- Drives a small planetary in a prosthetic hand. Heights count from the planets' lower face.
- Three planets: 29 teeth, module 0.3, 20°, profile shift −0.4, from 0 to 4 mm, on a 5.85 mm orbit radius.
- A hub from 4.3 to 6.5 mm turns the part. It has ten internal spline spaces with the flanks of a module 0.3 gear shifted by +0.4, and 3.17 mm across their bottoms. The joint must not work loose.
- Beyond the hub, the part centres a carrier with a 2.38 mm bore that starts at 8.75 mm. The carrier pushes sideways with about 50 N.
- The motor shaft's tip is at 13.8 mm and must stay clear.
- 0.2 Nm in either direction, 920 rpm, greased.
- Yearly need: 2,000.

The orbit settles the tooth count: 2 × 5.85 / 0.3 − 29 = 10. The planets' −0.4 shift asks for +0.4 here, which also keeps so small a gear from being deeply undercut. The tips are cut back to 3.78 mm diameter, or they would run almost to a point.

One hobbing pass makes both gear and spline. Past 4.3 mm the same teeth are ground down to 3.2 mm across and pressed 0.03 mm tight into the hub.

The pilot is 2.36 mm in diameter, under the tooth roots, so the hob runs out over it. It ends at 12.4 mm, 1.4 mm short of the motor shaft. The 50 N side force, about 3.9 mm from the shoulder, bends it with 195 / 1.29 = 150 MPa.

Each flank carries 0.2 Nm / 1.5 mm / 3 = 44 N on very small teeth, so the 42CrMo4 is hardened to 54 HRC.

The model, in CadQuery:

```python
"""Sun gear."""

from math import acos, cos, degrees, pi, radians, sin, tan
import cadquery as cq


def polar(radius, angle):
    return radius * cos(radians(angle)), radius * sin(radians(angle))


def tip_radius(module, count, shift):
    return module * (count / 2 + 1 + shift)


def flank(module, count, shift, backlash, over=0, depth=2.25):
    """An involute flank of 20 degrees from root to tip: (radius, angle from the tooth's middle)."""
    base, tip = module * count / 2 * cos(radians(20)), tip_radius(module, count, shift + over)
    root = tip - depth * module
    half = (pi / 2 + 2 * shift * tan(radians(20)) - backlash / module) / count + tan(radians(20)) - radians(20)
    radii = [root] * (root < base) + [max(root, base) + (tip - max(root, base)) * (k / 4) ** 1.5 for k in range(5)]
    return [(r, degrees(half - tan(acos(min(base / r, 1))) + acos(min(base / r, 1)))) for r in radii]


FINE_MODULE = 0.3
SUN_TEETH = 10
FINE_SHIFT = 0.4
FINE_BACKLASH = 0.02
SUN_LENGTH = 6.5
SUN_TOPPING = 0.1  # modules off the sun's tips, which leaves them 0.11 wide; sun and planets are hardened for 980 MPa on their flanks
SUN_TIP = tip_radius(FINE_MODULE, SUN_TEETH, FINE_SHIFT - SUN_TOPPING)
PILOT_R = 1.18
PILOT_END = 12.4
SUN_FACE, SUN_SEAT = 4.3, 1.6  # its teeth run on, cut down, as the spline of the lock hub
SUN_GEAR = [
    (0, 0), (SUN_TIP, 0), (SUN_TIP, SUN_FACE), (SUN_SEAT, SUN_FACE),
    (SUN_SEAT, SUN_LENGTH - 0.2), (SUN_SEAT - 0.2, SUN_LENGTH), (PILOT_R, SUN_LENGTH),
    (PILOT_R, PILOT_END - 0.4), (PILOT_R - 0.4, PILOT_END), (0, PILOT_END),
]


def toothed(module, count, *form):
    """A gear's outline, with a tooth on +x."""
    side = flank(module, count, *form)
    (root, root_angle), tip = side[0], side[-1][0]
    outline = cq.Workplane("XY").moveTo(*polar(root, -root_angle))
    for k in range(count):
        middle = 360 * k / count
        rising = [polar(r, middle - angle) for r, angle in side]
        falling = [polar(r, middle + angle) for r, angle in reversed(side)]
        # the flank is straight and radial below the base circle
        outline = (
            outline.lineTo(*rising[1])
            .spline(rising[2:], includeCurrent=True)
            .threePointArc(polar(tip, middle), falling[0])
            .spline(falling[1:-1], includeCurrent=True)
            .lineTo(*falling[-1])
            .threePointArc(polar(root, middle + 180 / count), polar(root, middle + 360 / count - root_angle))
        )
    return outline.close()


teeth = toothed(FINE_MODULE, SUN_TEETH, FINE_SHIFT, FINE_BACKLASH, 0.05, 2.3).extrude(SUN_LENGTH)
spaces = (
    cq.Workplane("XY")
    .circle(tip_radius(FINE_MODULE, SUN_TEETH, FINE_SHIFT) + 1)
    .extrude(SUN_LENGTH)
    .cut(teeth)
)

result = (
    cq.Workplane("XZ")
    .polyline(SUN_GEAR)
    .close()
    .revolve(360, (0, 0, 0), (0, 1, 0))
    .cut(spaces)
)
```
